An oven's controller shows through a window in the front panel, 145 mm wide and 78 mm high. One part closes that window from behind and holds the electronics. Datum: the window's centre, x right, y up.

1. Four M4 studs on the panel's back at (±86, ±43), each with a foot 5.5 mm across and 0.8 mm high. Each takes a washer, 12 mm across and 1.6 mm thick, and a nut.
2. A printed film, 0.5 mm thick, is stuck on the part's front, inside the window.
3. The circuit board, 150 × 82 mm, has screw holes at x −70, 17.5 and 70, y ±36.
4. On the board are two displays, 35 × 15 mm, at x −44, y 5 and 22.5. They stand 8.5 mm high and end flush with the film.
5. Four 3 mm lamps at y 3.5, x −12, 13, 30.5 and 48.
6. Six keys, 11.5 mm across, at y −20.5, from x −19.5 to 54.5, pressed by finger.
7. 300 a year.

Everything lies in layers, so a flat plate is enough: 1.2 mm DC01, laser cut and powder coated, 190 × 104 mm. It reaches past the window on all sides to the four studs. Its holes for these are 7 mm, so that it passes over their 5.5 mm feet and lies flat on the panel. An M4 nut, 7 mm across flats, would hardly catch the edge of such a hole; the 12 mm washers hold the plate.

The two displays share one opening, 37 × 34.5 mm, and the six keys another, 87.5 × 13.5 mm. Both leave 1 mm all round for the parts' placing on the board. The lamps have 5 mm holes. The metal left between the openings backs the film.

Six 4.2 mm holes take pressed-in posts for the board. Displays 8.5 mm high, less film and plate, put the board 6.8 mm behind the plate. The middle pair of posts stands at x 17.5, the centre of the row of keys, where fingers push the board back.

The part in build123d (millimetres):

```python
"""Controller carrier. Takes the face in front and the board behind, and is bolted behind the fascia's window"""

from build123d import *

RIGHT = (1, 0, 0)
BACK = (0, 1, 0)
FRONT = (0, -1, 0)
DOWN = (0, 0, -1)
BOTH = (-1, 1)
CUT = Mode.SUBTRACT


def facing(way, x, y, z, along=None):
    """A place at x, y, z whose own z points that way."""
    return Plane((x, y, z), x_dir=along or (BACK if way[0] else RIGHT), z_dir=way).location


FRONT_Y = -68
SKIN = 1.2
CONTROL_X = 206
CONTROL_Z = 1043.5
CARRIER_W = 190
CARRIER_H = 104
CARRIER_RIM = 9
CARRIER_HOLE = 7
DISPLAY_W = 35
DISPLAY_H = 15
DISPLAY_X = -44
DISPLAY_YS = (5, 22.5)
LAMP_XS, LAMP_Y, LAMP_D = (-12, 13, 30.5, 48), 3.5, 3
KEY_XS, KEY_Y, KEY_D = (-19.5, -2.5, 11, 24.5, 38, 54.5), -20.5, 11.5
KEYS_X, KEYS_L = (KEY_XS[0] + KEY_XS[-1]) / 2, KEY_XS[-1] - KEY_XS[0] + KEY_D
BOARD_W = 150
BOARD_H = 82
BOARD_RIM = 5
BOARD_POST_D = 4.2
BOARD_HOLES = [(x, s * (BOARD_H / 2 - BOARD_RIM)) for x in (BOARD_RIM - BOARD_W / 2, KEYS_X, BOARD_W / 2 - BOARD_RIM) for s in BOTH]
CONTROL_AT = facing(FRONT, CONTROL_X, FRONT_Y + SKIN, CONTROL_Z)
CARRIER_STUDS = [CONTROL_AT * facing(DOWN, s * (CARRIER_W / 2 - CARRIER_RIM), t * (CARRIER_H / 2 - CARRIER_RIM), 0) for s in BOTH for t in BOTH]


def rod(d, z0, z1, mode=Mode.ADD, at=((0, 0),)):
    """Cylinders along z."""
    with Locations(*((x, y, (z0 + z1) / 2) for x, y in at)):
        Cylinder(d / 2, abs(z1 - z0), mode=mode)


def spots(piece_at, *places):
    """Where these places fall on the flat of the piece that stands at piece_at."""
    return [tuple((piece_at.inverse() * at).position)[:2] for at in places]


def slab(length, width, radius, z0, z1, mode=Mode.ADD, at=((0, 0),)):
    """Rectangles with round corners, from z0 to z1."""
    with BuildSketch(Plane.XY.offset(z0)) as sketch:
        with Locations(*at):
            RectangleRounded(length, width, radius)
    extrude(sketch.sketch, z1 - z0, mode=mode)


with BuildPart() as part:
    slab(CARRIER_W, CARRIER_H, 4, 0, SKIN)
    slab(DISPLAY_W + 2, DISPLAY_YS[1] - DISPLAY_YS[0] + DISPLAY_H + 2, 1, 0, SKIN, CUT, [(DISPLAY_X, sum(DISPLAY_YS) / 2)])
    slab(KEYS_L + 2, KEY_D + 2, 1, 0, SKIN, CUT, [(KEYS_X, KEY_Y)])
    rod(LAMP_D + 2, 0, SKIN, CUT, [(x, LAMP_Y) for x in LAMP_XS])
    rod(CARRIER_HOLE, 0, SKIN, CUT, spots(CONTROL_AT, *CARRIER_STUDS))  # clear of the studs' flanges
    rod(BOARD_POST_D, 0, SKIN, CUT, BOARD_HOLES)

result = part.part
```
